Inside a boat's foil actuator, a servo must be held in line with a ball screw, with their coupling between them. Datum: the servo's flange face, with the axis toward the screw.

1. Servo: 80 mm square flange, 70 mm pilot 3 high, four 6.6 mm holes on a 90 mm circle, shaft 35 long.
2. Bearing block: 62 mm square, with a 32 mm bore and four 5.5 mm through holes on a 70 mm circle. The screw's shaft stands 22 mm out of its face.
3. The bearing's outer ring lies 10.1 mm inside that bore and must be clamped there. A locknut 21 mm across the corners turns within.
4. Coupling: 40 mm across, 35 long, with two M4 clamp screws tightened from the side after assembly.
5. The screw pushes and pulls up to 6.5 kN through the bearing.
6. Salt air. Two a year.

Alignment decides the form: both pilots should be round and share an axis, so this is a turned part, in anodised 6061.

**Length.** The shafts take 35 and 22 mm. With 4 mm between their ends the body is 61 mm long, and the coupling grips 15.5 mm of each.

**Servo end.** A 104 mm flange, 14 thick, has a 70 mm recess for the pilot and four M6 threads.

**Block end.** A spigot 10.4 mm long enters the bore to clamp the bearing's ring, so no separate cover is needed. At 10.1 mm it would be only as long as the ring lies deep: the body's face would land on the block with no squeeze left, and a ring 0.1 mm narrow, which its tolerance allows, would shift by that much at each change from push to pull. So the spigot is turned long and, before anodising, faced to 0.03 mm more than the depth measured to the ring in its own block. Its 26 mm bore clears the locknut. Four M5 threads take screws through the block, each loaded with 1.6 kN at peak push.

**Between.** The body is 82 mm outside and 56 inside, which clears the coupling and leaves 13 mm of wall for the M5 threads. Two 7 mm side holes let a key reach the clamp screws.

The model, in FreeCAD:

```python
"""Motor bell. Its spigot clamps the bearing's outer ring; its recess pilots the servo."""

import math
import FreeCAD as App
import Part
from FreeCAD import Vector

BLOCK_Z = (-38, 12)
SCREW_SHOULDER = -12
THRUST_BEARING = (12, 32, 15.9)
BELL_L = 61
SPIGOT_STOCK = 0.3  # faced off before anodising, until the spigot is 0.03 longer than the ring lies deep in its own block
BELL_PCD = 70
SERVO_PCD = 90
SERVO_PILOT = 70
BELL_SPOT = (12, 30)  # spot faces at the key holes: diameter, and height over the clamp screws' seats
SERVO_COUPLING, SERVO_COUPLING_Z = (40, 35, (19, 10), 4), 19.5  # diameter, length, bores, clamp screw
SIDES = (1, -1)
PITCH = {3: 0.5, 4: 0.7, 5: 0.8, 6: 1, 8: 1.25, 10: 1.5, 12: 1.75, 16: 2, 20: 2.5}
Y = Vector(0, 1, 0)
Z = Vector(0, 0, 1)


def circle_of(pcd, count, start=0):
    return [(pcd / 2 * math.cos(a), pcd / 2 * math.sin(a)) for a in (math.radians(start + 360 * k / count) for k in range(count))]


def drilled(part, places, d, depth):
    return part.cut([Part.makeCylinder(d / 2, depth, place, -Z) for place in places])


def tapped(part, places, d, depth):
    """Blind threads, with the tap drill's run-out under them."""
    part = drilled(part, places, d, depth)
    return drilled(part, places, round(d - PITCH[d], 1), depth + 2 * PITCH[d])


def turned(outside, inside, start=0, edge=0.5):
    """A stepped round about z. outside, inside: (diameter, z where it ends), from start upward. Its outer corners get a lead-in."""
    def stairs(steps):
        ends = [start, *(z for _, z in steps)]
        return [Vector(d / 2, 0, z) for (d, _), a, b in zip(steps, ends, ends[1:]) for z in (a, b)]
    ring, points = stairs(outside) + stairs(inside)[::-1], []
    for a, b, c in zip(ring[-1:] + ring, ring, ring[1:] + ring[:1]):
        broken = (b - a).cross(c - b).y < 0
        points += [b + (a - b).normalize() * edge, b + (c - b).normalize() * edge] if broken else [b]
    profile = Part.Face(Part.makePolygon(points + points[:1]))
    return profile.revolve(Vector(0, 0, 0), Z, 360)


def clamp_screw_places(size):
    d, length, _, screw = size
    return [Vector(-round(0.36 * d), screw + 1, length / 2 + s * round(0.3 * length)) for s in SIDES]


spigot = SCREW_SHOULDER - THRUST_BEARING[2] - BLOCK_Z[0] + SPIGOT_STOCK
bell = turned([(104, 14), (82, BELL_L), (THRUST_BEARING[1] - 0.06, BELL_L + spigot)], [(SERVO_PILOT, 4), (56, BELL_L - 5), (26, BELL_L + spigot)])
bell = drilled(bell, [Vector(x, y, 14) for x, y in circle_of(SERVO_PCD, 4, 45)], 6, 14)
bell = tapped(bell, [Vector(x, y, BELL_L) for x, y in circle_of(BELL_PCD, 4, 45)], 5, 13)
for place in clamp_screw_places(SERVO_COUPLING):
    seat = place + Z * SERVO_COUPLING_Z
    bell = bell.cut(Part.makeCylinder(3.5, SERVO_PILOT, seat, Y))  # for the key to the coupling's screws
    bell = bell.cut(Part.makeCylinder(BELL_SPOT[0] / 2, SERVO_PILOT, seat + Y * BELL_SPOT[1], Y))

result = bell
Part.show(result)
```
